This is the moving body of a pneumatic shuttle that carries a tray 293 mm to and fro. The datum is the cylinder's axis, 25 mm above a base plate.

- Two 12 mm guide rods run at ±32 mm, level with the axis. Each gets two bushes, 16 mm outside and 20 long.
- The cylinder's slider is 31.96 mm across and 60 long. Its end flange has two 3.4 mm holes at ±19.5 mm.
- A nest plate lies 23 mm above the axis, with M4 holes at ±25 mm along and ±20 across.
- Shock absorbers stop the body at each end, 14 mm above the axis and 28 to the side, on opposite sides at the two ends. Their tips are 365 mm apart.
- Inductive switches at 30 mm to the side stand 1.5 mm above the base plate. They sense steel at 2 mm, other metals at less than half that.

The cylinder pushes with 220 N at most. 100 a year.

The absorbers leave 365 − 293 = 72 mm, so that is the body's length. It is a block of 6061-T6, 88 mm wide and 46 high, milled square.

All three long bores are made in one set-up, because rods and cylinder jam if they aren't parallel. The rods' 16 mm bores go right through, and a bush is pressed into each end. The 32 mm middle bore takes the slider and leaves 7 mm of metal above and below.

The stop pushes off centre. 220 N at 28 mm to the side and 14 mm up twists the body with 6.9 N m. Bush centres 52 mm apart turn that into about 130 N, shared by two rods.

Between the bores stand 8 mm webs, and the M3 threads for the slider's flange lie in them. The M4 threads for the nest go in from the top.

The underside runs 2 mm above the base plate. That is 0.5 mm over the switches. They sense aluminium only to about 0.8 mm, so the gap must be checked at assembly.

CAD program (CadQuery, mm):

```python
"""Shuttle carriage. The z axis is the cylinder's, and z = 0 is the end face that takes the slider's flange; x runs down and y across."""

import cadquery as cq

PITCH = {2: 0.4, 2.5: 0.45, 3: 0.5, 4: 0.7, 5: 0.8, 6: 1.0, 8: 1.25}


def corners(x, y):
    return [(i * x / 2, j * y / 2) for i in (-1, 1) for j in (-1, 1)]


def tap(body, plane, points, size, depth, spare=2):
    """Blind tapped holes, drilled so many pitches deeper."""
    return (
        body.copyWorkplane(cq.Workplane(plane))
        .pushPoints(points)
        .hole(size, depth)
        .pushPoints(points)
        .hole(size - PITCH[size], depth + spare * PITCH[size])
    )


SHUTTLE_Z = 25
ROD_Y = 32
SLIDER = (32, 60)
SLIDER_FLANGE = (46, 4)
SHUTTLE = (72, 88, 2, 48)
BUSH_SEAT = 16
NEST_SCREWS = corners(50, 40)

slider_screws = [(0, side * (SLIDER_FLANGE[0] - 7) / 2) for side in (-1, 1)]

length, width, low, high = SHUTTLE
carriage = (
    cq.Workplane("XY")
    .box(high - low, width, length)
    .translate((SHUTTLE_Z - (low + high) / 2, 0, -length / 2))
    .copyWorkplane(cq.Workplane("XY"))
    .pushPoints([(0, 0)])
    .hole(SLIDER[0], length)
    .pushPoints([(0, side * ROD_Y) for side in (-1, 1)])
    .hole(BUSH_SEAT, length)
)
carriage = tap(carriage, cq.Plane.XY(), slider_screws, 3, 8)

nest_face = cq.Plane(origin=(SHUTTLE_Z - high, 0, -length / 2), xDir=(0, 0, 1), normal=(-1, 0, 0))
carriage = tap(carriage, nest_face, NEST_SCREWS, 4, 8)

result = carriage
```
